Twelve electrical contacts must reach through the aluminium housing of a tool changer, insulated from it and from each other. Datum: a step inside the housing, z = 0, with x and y from the middle of the contact grid.
- Contacts: four by three on a 2 mm grid, with 1.4 mm heads and 0.8 mm shanks. Their faces are at z = -1.3 and must stand just clear of the insulation.
- Window below the step: 8.6 × 6.6 mm, corners R1.5, centred on the grid.
- Well above the step: x = -4.5 to 7.2, y = -11.4 to 4.6, corners R2.5. It is later filled with resin, which must not run out through the window.
- A circuit board rests on the part at z = 1.2 and is soldered to the shanks.
- Load: sprung pins push up with 12 N in all, which must not lift the part off the step.
- 24 V, splashed water. Quantity: 4,000 a year.

Pressing twelve pins into drilled holes would leave twelve leak paths for the resin. I mould the part round the contacts instead, in glass-filled PBT, which stands the brief heat of soldering their shanks.

There are two steps. A nose, 8.4 × 6.4 mm at its root, fills the window and ends at z = -1.2, so the contact faces stand 0.1 mm proud. A flange, 1.2 mm thick, covers the well's floor. It gives the bond its area and the board a flat seat. On the -x side it overlaps the step by only 0.1 mm, and the part's play in the window can take that away. So the glue must run unbroken round the root of the nose, fill the gap there, which the same play can open from 0.1 to 0.2 mm, and cure before the resin is poured.

The parting line lies where nose and flange meet, and both taper away from it by 1°. Each starts 0.1 mm clear of the housing, so draft only adds clearance.

On the +x side the flange stands back 0.7 mm from the wall. The stub of the gate fits there without trimming flush.

The heads are let 0.3 mm into the nose, so the sprung pins press them against plastic and not against the solder.

The model, in FreeCAD:

```python
"""Contact insulator. Moulded round the twelve contacts.

The step is z = 0. The middle of the contact grid is at x = 0, y = -17.5, since y counts from the housing's axis.
PAD_Z, STEP_Z and INSULATOR_TOP_Z are heights over the housing's lower rim.
"""

import math
import FreeCAD as App
import Part
from FreeCAD import Vector

CONTACT_Y, CONTACT_PITCH, CONTACT_COLUMNS, CONTACT_ROWS = -17.5, 2, 4, 3
WINDOW_W, WINDOW_L, WINDOW_ROUND = 8.6, 6.6, 1.5
PAD_D, PAD_Z, PAD_PROUD = 1.4, 6, 0.1
PAD_T = 0.4
PIN_D = 0.8
STEP_Z, INSULATOR_TOP_Z, INSULATOR_GAP, INSULATOR_DRAFT = 7.3, 8.5, 0.1, 1
GATE_ROOM = 0.6  # on the wing's side the flange stands back so much further, for the gate's stub
WELL_HALF, WELL_ROUND, WELL_WING = 4.5, 2.5, 2.7  # the well is wider by the wing, toward +x
CONTACT_WELL_Y, CONTACT_WELL_END = -12.9, -28.9
INSULATOR_FACE = PAD_Z + PAD_PROUD - STEP_Z
COLUMNS = [(k - (CONTACT_COLUMNS - 1) / 2) * CONTACT_PITCH for k in range(CONTACT_COLUMNS)]
ROWS = [CONTACT_Y - (k - (CONTACT_ROWS - 1) / 2) * CONTACT_PITCH for k in range(CONTACT_ROWS)]
CONTACT_SPOTS = [(x, y) for y in ROWS for x in COLUMNS]


def rounded_rectangle(x, y, width, length, radius):
    """A wire at z = 0, centred on x, y."""
    dx, dy = width / 2 - radius, length / 2 - radius
    corners = ((dx, dy, 0), (-dx, dy, 90), (-dx, -dy, 180), (dx, -dy, 270))
    arcs = [Part.makeCircle(radius, Vector(x + cx, y + cy, 0), Vector(0, 0, 1), a, a + 90) for cx, cy, a in corners]
    edges = []
    for k, arc in enumerate(arcs):
        start = arcs[k - 1].Vertexes[-1].Point
        edges += [Part.makeLine(start, arc.Vertexes[0].Point), arc]
    return Part.Wire(edges)


def contact_well_plan(gap=0, wing=WELL_WING):
    return rounded_rectangle(wing / 2, (CONTACT_WELL_Y + CONTACT_WELL_END) / 2,
                             2 * (WELL_HALF - gap) + wing, CONTACT_WELL_Y - CONTACT_WELL_END - 2 * gap, WELL_ROUND - gap)


def flange_plan(gap):
    return contact_well_plan(gap, WELL_WING - GATE_ROOM)


def contact_window_plan(gap=0):
    return rounded_rectangle(0, CONTACT_Y, WINDOW_W - 2 * gap, WINDOW_L - 2 * gap, WINDOW_ROUND - gap)


def make_insulator_block():
    """A nose in the window, and a flange that floors the well and carries the board; drafted from the parting between them at z = 0."""
    parts = []
    for plan, height in ((contact_window_plan, INSULATOR_FACE), (flange_plan, INSULATOR_TOP_Z - STEP_Z)):
        wires = []
        for z in (0, height):
            wire = plan(INSULATOR_GAP + abs(z) * math.tan(math.radians(INSULATOR_DRAFT)))
            wires.append(wire.translated(Vector(0, 0, z)))
        parts.append(Part.makeLoft(wires, True, True))
    nose, flange = parts
    return flange.fuse(nose)


holes = []
for x, y in CONTACT_SPOTS:
    spot = Vector(x, y, INSULATOR_FACE)
    holes.append(Part.makeCylinder(PIN_D / 2, INSULATOR_TOP_Z - STEP_Z - INSULATOR_FACE + 1, spot))
    holes.append(Part.makeCylinder(PAD_D / 2, PAD_T - PAD_PROUD, spot))

result = make_insulator_block().cut(holes)
Part.show(result)
```
